Air that creeps under the pan of a 0.1 mg balance makes the reading wander, and spilt liquid must not run in there either. Design a loose ring round the pan that stops both. Datum: the drip tray's floor, on the pan's axis.

The pan is 90 mm across; its skirt ends 4.5 mm up. The lowest ribs under it are 5.2 mm up. Everything on the pan can sink 1 mm under overload and must never touch the ring. The pan's stem runs in a fixed collar, about 24 mm across and 3.5 mm high.

The tray is flat out to 74 mm from the axis. In its middle is a raised boss, 72 mm across at the foot, 64 mm at the top and 2 mm high, with a 60 mm hole. Your part rests on the tray, finds its own centre and covers that hole. Users lift it out bare-handed and wash it at 60 °C or with 70% ethanol. One per balance, 4,000 a year.

Washing, ethanol and samples point to 316 stainless. A turned ring would be heavy and wasteful, so I draw it from a 0.61 mm disc, then pierce, trim and polish it.

The outer part is a ridge, 5.5 mm high, with its crest 50 to 52.5 mm from the axis. It stands 1 mm above the pan's lower edge, so air has no level path underneath, and leaves about 4 mm beside the pan. Outside, the ridge slopes down to 122 mm across, which sheds spills onto the tray. A full circle would give bare fingers no sure hold: the slope is only about 30° steep and would need a friction coefficient of 1.8, and the ridge's inner wall needs 0.45, too much for wet fingers on polished steel. So the trimming also cuts two opposite notches in the outer edge, 16 mm wide and 6 mm deep, with round corners, and the polishing smooths their edges; fingertips catch there under the slope, which is 3.4 mm up. The notches open only the hollow under the ridge, so they give the air no way in to the pan.

Inside the ridge the floor lies on the tray. Further in it climbs over the tray's boss with 0.3 mm of play, and this centres the ring without pins. The lid so formed covers the 60 mm hole and ends in a 28 mm opening, about 2 mm clear of the collar. It is 2.8 mm high, so the pan's ribs stay 1.4 mm above it even at overload. Liquid that runs over the pan's edge drips inside the ridge, where the trough round the lid holds about 7.5 ml. More than that tops the lid and runs down outside the collar, so the ring stops a small spill from the pan but not a spilt beaker.

The model, in build123d:

```python
"""Draft ring."""

from build123d import *

steel_t = 0.61
tray_boss_d = 72
tray_boss_h = 2
ring_d, ring_crest, ring_h, ring_hole = 122, (50, 52.5), 5.5, 28
notch_w, notch_depth, notch_r = 16, 6, 2  # for fingertips, in the outer edge


def outline(corners):
    """A sketch through corners (u, v) or (u, v, radius)."""
    with BuildSketch() as sketch:
        Polygon(*[c[:2] for c in corners], align=None)
        for u, v, r in (c for c in corners if len(c) > 2):
            fillet(sketch.vertices().sort_by_distance((u, v, 0))[0], r)
    return sketch.sketch


def turned(corners, mode=Mode.ADD, at=(0, 0)):
    """Revolves a half section (r, z) about an upright axis."""
    add(Pos(*at) * revolve(Plane.XZ * outline(corners), Axis.Z, mode=Mode.PRIVATE), mode=mode)


def ring_faces(start=ring_hole / 2):
    """The lower and the upper line of the ring's section: lid over the tray's boss, floor, inner wall, crest and cone."""
    t, (r0, r1), r = steel_t, ring_crest, 1.3
    foot, lid = tray_boss_d / 2 + 0.3, tray_boss_h + 0.2
    lower = [(start, lid), (foot - 2 * lid, lid, r), (foot, 0, r + t), (r0 - 2.3, 0, r + t), (r0 - 0.1, ring_h - t, r), (r1 - 0.15, ring_h - t, r), (ring_d / 2, 0)]
    upper = [(start, lid + t), (foot - 2 * lid + t / 4, lid + t, r + t), (foot + t / 4, t, r), (r0 - 2.7, t, r), (r0 - 0.5, ring_h, r + t), (r1, ring_h, r + t), (ring_d / 2, 0.7)]
    return lower, upper


def finger_notch():
    """What the trimming cuts from the outer edge, so that a fingertip catches under the slope; the mouth is rounded too."""
    half, edge, r = notch_w / 2, ring_d / 2, notch_r
    mouth, floor = edge - 1, edge - notch_depth
    plan = outline([(-half - 4, mouth), (-half, mouth, r), (-half, floor, r), (half, floor, r), (half, mouth, r), (half + 4, mouth),
                    (half + 4, edge + 1), (-half - 4, edge + 1)])
    return Pos(0, 0, -1) * Solid.extrude(plan.faces()[0], (0, 0, ring_h + 2))


lower, upper = ring_faces()
with BuildPart() as ring:
    turned(lower + upper[::-1])
    add([finger_notch(), Rot(0, 0, 180) * finger_notch()], mode=Mode.SUBTRACT)

result = ring.part
```
